The lift motor of a robot hangs with its shaft down and drives a 48-tooth pulley by a GT3 belt, 3 mm pitch and 9 mm wide. Please design the motor's pulley. The motor should make 1.41 turns for each turn of the large pulley, which has flanges.

Distances are from the motor's flange face, down the shaft. The shaft is 8 mm thick and ends at 25. It has a flat, 0.5 deep, on its last 16 mm. The mounting plate reaches to 4. The belt runs from 7.5 to 16.5. Posts leave 42 mm clear across the axis.

The motor is lowered with its pulley already on, into the slack belt. Torque reaches 0.72 N m and speed 4,800 rpm, in both directions. Yearly quantity 500.

48 / 1.41 gives 34 teeth, 31.7 mm over the tips. The pulley enters the belt from above, so it can't have a lower flange, and the large pulley's flanges make an upper one needless. The teeth are 11 mm long, from 7 to 18 mm down the shaft, and the last millimetre is chamfered to find the belt.

A hub of 18 mm, 7.5 long, sits below the teeth. That keeps the belt close to the motor's bearing and puts the two M3 set screws 22.2 mm down, where the shaft has its flat. One bears on the flat, the other at 90° to it. They hold 0.72 / 0.004 = 180 N at the shaft's surface; the belt's pull is only 44 N.

I turn it from toothed 6061-T6 bar and ream the 8 mm bore, so that it runs true at 4,800 rpm.

The model, in CadQuery:

```python
"""J3 motor pulley. It is lowered into the slack belt.

z = 0 is the lower end of the teeth, 18 mm down the shaft from the motor's flange face, and z points up to the motor.
"""

import math
import cadquery as cq


def polar(r, angle, at=(0, 0)):
    return (at[0] + r * math.cos(math.radians(angle)), at[1] + r * math.sin(math.radians(angle)))


FRAME_40 = dict(shaft=8)
BELT_PITCH = 3
UNDER_PITCH = 0.76
TOOTH_DEPTH = 1.14
TOOTH_R = 0.95
TIP_R = 0.25
MODULE = BELT_PITCH / math.pi
J3_TEETH = (34, 48)
NARROW = 9
BELT_SIDE = 0.5
TOOTH_LEAD = 1


def pulley_d(teeth):
    return teeth * MODULE - UNDER_PITCH


MOTOR_HUBS = {18: 13.6, 34: 18}
MOTOR_HUB_L = 7.5
SET_SCREW_Z = -4.2


def turned(*profile):
    """Revolves a profile of (diameter, z) about the upright axis."""
    points = [(d / 2, z) for d, z in profile]
    return cq.Workplane("XZ").polyline(points).close().revolve(360, (0, 0, 0), (0, 1, 0))


def teeth_plan(teeth):
    """Section of the toothed bar that a pulley is cut from."""
    rim_r = pulley_d(teeth) / 2
    gap_r = rim_r + TOOTH_R - TOOTH_DEPTH  # to the centres of the gaps
    tip_r = rim_r - TIP_R  # to the centres of the tip rounds
    reach = TOOTH_R + TIP_R
    step = 360 / teeth

    # angles from a gap's centre line to its tip rounds, seen from the axis and from the gap's centre
    phi = math.degrees(math.acos((tip_r**2 + gap_r**2 - reach**2) / (2 * tip_r * gap_r)))
    beta = math.degrees(math.acos((gap_r**2 + reach**2 - tip_r**2) / (2 * gap_r * reach)))
    half = (beta - phi) / 2

    plan = cq.Workplane("XY").moveTo(*polar(rim_r, -phi))
    for k in range(teeth):
        a = k * step
        gap = polar(gap_r, a)
        plan = (
            plan
            .threePointArc(polar(TIP_R, a + half, polar(tip_r, a - phi)), polar(TOOTH_R, a + 180 + beta, gap))
            .threePointArc(polar(TOOTH_R, a + 180, gap), polar(TOOTH_R, a + 180 - beta, gap))
            .threePointArc(polar(TIP_R, a - half, polar(tip_r, a + phi)), polar(rim_r, a + phi))
            .threePointArc(polar(rim_r, a + step / 2), polar(rim_r, a + step - phi))
        )
    return plan.close()


NARROW_FACE = NARROW + 2 * BELT_SIDE
NARROW_PLAIN = NARROW_FACE + TOOTH_LEAD

teeth = J3_TEETH[0]
rim = pulley_d(teeth)
hub = MOTOR_HUBS[teeth]
shaft = FRAME_40["shaft"]

part = teeth_plan(teeth).extrude(NARROW_PLAIN)

# chamfer on the end of the teeth that enters the belt
part = part.cut(turned((rim - 2 * TOOTH_LEAD, 0), (rim + 0.4, TOOTH_LEAD + 0.2), (rim + 0.4, 0)))

part = part.union(turned((0, -MOTOR_HUB_L), (hub - 0.6, -MOTOR_HUB_L), (hub, 0.3 - MOTOR_HUB_L), (hub, 0), (0, 0)))

# shaft bore with its lead-in
part = part.cut(
    turned(
        (0, NARROW_PLAIN),
        (shaft + 0.6, NARROW_PLAIN),
        (shaft, NARROW_PLAIN - 0.3),
        (shaft, -MOTOR_HUB_L),
        (0, -MOTOR_HUB_L),
    )
)

# set screws, towards +x and +y
for plane in ("YZ", "ZX"):
    part = part.cut(cq.Workplane(plane, origin=(0, 0, SET_SCREW_Z)).circle(3 / 2).extrude(hub))

result = part
```
